- Seal between the fixed brush housing and the removable dirt bin of a robot vacuum cleaner.
- Datum: the middle of the housing's dirt port, which is 100 × 13.5 mm with 2 mm corners.
- The bin's inlet is on the same middle and measures 103 × 16.5 mm.
- With the bin home, the two walls are parallel and 2.2 mm apart. The housing's wall is flat for 3.5 mm below the port.
- The bin slides in square to the walls and is taken out after most cleans. The seal stays on the housing.
- Suction 1,600 Pa; dust, hair and grit pass through.
- The bin's catch is worked with one finger, so the seal must press back lightly.
- 100,000 a year.

The gap is 2.2 mm and will vary with two mouldings and a catch, so the seal has to be soft and thicker than the gap. Foam of 3 mm is squeezed by about 0.8 mm, a quarter of its thickness, and still touches if the bin sits half a millimetre out. It also presses back gently enough for a finger catch.

The shape is a plain ring, cut from sheet with a steel-rule die and glued to the housing. Its opening equals the port, so no edge stands in the dirt's way. The web is 3 mm wide all round: it fits the flat of 3.5 mm, and because the bin's inlet is 1.5 mm larger on every side, the bin bears on the outer half. The inner half stays free, and dirt coming from the port meets no step on the bin's side.

The model, in FreeCAD:

```python
"""Inlet gasket. It lies flat on z = 0; the middle of the port is at x = -2.5, y = 41.25, and +y points to the floor."""

import FreeCAD as App
import Part
from FreeCAD import Vector

ROLLER_X = -2.5
PORT_W = 100
PORT_Z = (34.5, 48)
GASKET_T, GASKET_WEB = 3, 3


def oblong(x0, x1, y0, y1, r, grow=0):
    box = Part.makeBox(x1 - x0 + 2 * grow, y1 - y0 + 2 * grow, GASKET_T, Vector(x0 - grow, y0 - grow, 0))
    corners = [e for e in box.Edges if e.BoundBox.ZLength > GASKET_T / 2]
    return box.makeFillet(r + grow, corners)


def port(grow=0):
    return oblong(ROLLER_X - PORT_W / 2, ROLLER_X + PORT_W / 2, *PORT_Z, 2, grow)


result = port(GASKET_WEB).cut(port())
Part.show(result)
```
